- Job: give an exhibition robot a waistline that shows through its clear pelvis cover, below the chest, while the column behind stays in view higher up.
- Datum: the torso's vertical turning axis and the underside of its turntable; −y is forward.
- It stands on the turntable's front tongue, whose top is at 8 mm and which is 50 mm wide there. Two 4.5 mm holes come up through the tongue at x = ±17, y = −36.
- Behind it, a hub reaches y = −27. In front, a drive's bracket begins at y = −42. So does the 26 mm drive that rises from it, and at 120 mm height it tilts up to 0.7 mm nearer when the torso bows.
- It turns 30° each way inside a fixed hoop of about 83 mm inner radius, at heights of 106 to 114 mm.
- The chest swings above it; stay below 200 mm.
- It carries only its own weight and a technician's hand.
- Indoors, in plain sight; six a year.

With almost no load, the fixing sets the thickness. Two M4 screws come up into the plate's lower edge, and 8 mm of aluminium leaves 2 mm beside each thread. Centred at y = −36, the plate clears the hub by 5 mm and the drive bracket by 2 mm. At full bow the drive itself comes within 2 − 0.7 = 1.3 mm of it, at the bottom of the notch.

A flat outline suits laser cutting, and only the two edge threads need a second operation. The foot is 48 mm wide, to sit on the 50 mm tongue. Above it the plate widens to 132 mm for the waistline. Its front corners then run at √(66² + 40²) = 77 mm from the turning axis, about 6 mm inside the hoop.

From 120 mm up, a round-bottomed notch 68 mm wide leaves the column in view. The two arms beside it end at 180 mm, under the chest's limit. Each arm has two 10 mm holes. The visible faces are left as bare metal.

The model, in CadQuery:

```python
"""Waist plate. Heights count from the turntable's underside; y = 0 is the middle of the plate, which stands 36 mm in front of the turning axis."""

import cadquery as cq

BOTH = (1, -1)


def mirrored(half):
    """The corners of a symmetric outline from those on one side."""
    return [*half, *((-c[0], *c[1:]) for c in reversed(half) if c[0])]


PITCH = {2: 0.4, 2.5: 0.45, 3: 0.5, 4: 0.7, 5: 0.8, 6: 1, 8: 1.25, 10: 1.5}
TABLE_T = 8
WAIST_PLATE_T = 8
WAIST_SCREW_X = 17


def tapped(size, depth):
    """Blind tapped hole, drilled three pitches deeper than the thread."""
    core, deep = size - PITCH[size], depth + 3 * PITCH[size]
    return (
        cq.Workplane("XZ")
        .polyline([(0, 0), (size / 2, 0), (size / 2, depth), (core / 2, depth), (core / 2, deep), (0, deep + 0.3 * core)])
        .close()
        .revolve(360, (0, 0), (0, 1))
    )


half = WAIST_PLATE_T / 2

# corners (x, z) or (x, z, radius)
corners = mirrored([(24, TABLE_T), (30, 50, 40), (66, 100, 30), (66, 180, 14), (34, 180, 10), (34, 120, 33)])
plate = cq.Workplane("XZ").polyline([c[:2] for c in corners]).close().extrude(half, both=True)
for x, z, *radius in corners:
    if radius:
        plate = plate.edges(cq.selectors.NearestToPointSelector((x, 0, z))).fillet(radius[0])

for s in BOTH:
    plate = plate.cut(tapped(4, 9.5).translate((s * WAIST_SCREW_X, 0, TABLE_T)))

bores = (
    cq.Workplane("XZ")
    .pushPoints([(s * 52, z) for s in BOTH for z in (120, 158)])
    .circle(10 / 2)
    .extrude(half, both=True)
)
plate = plate.cut(bores)

result = plate
```
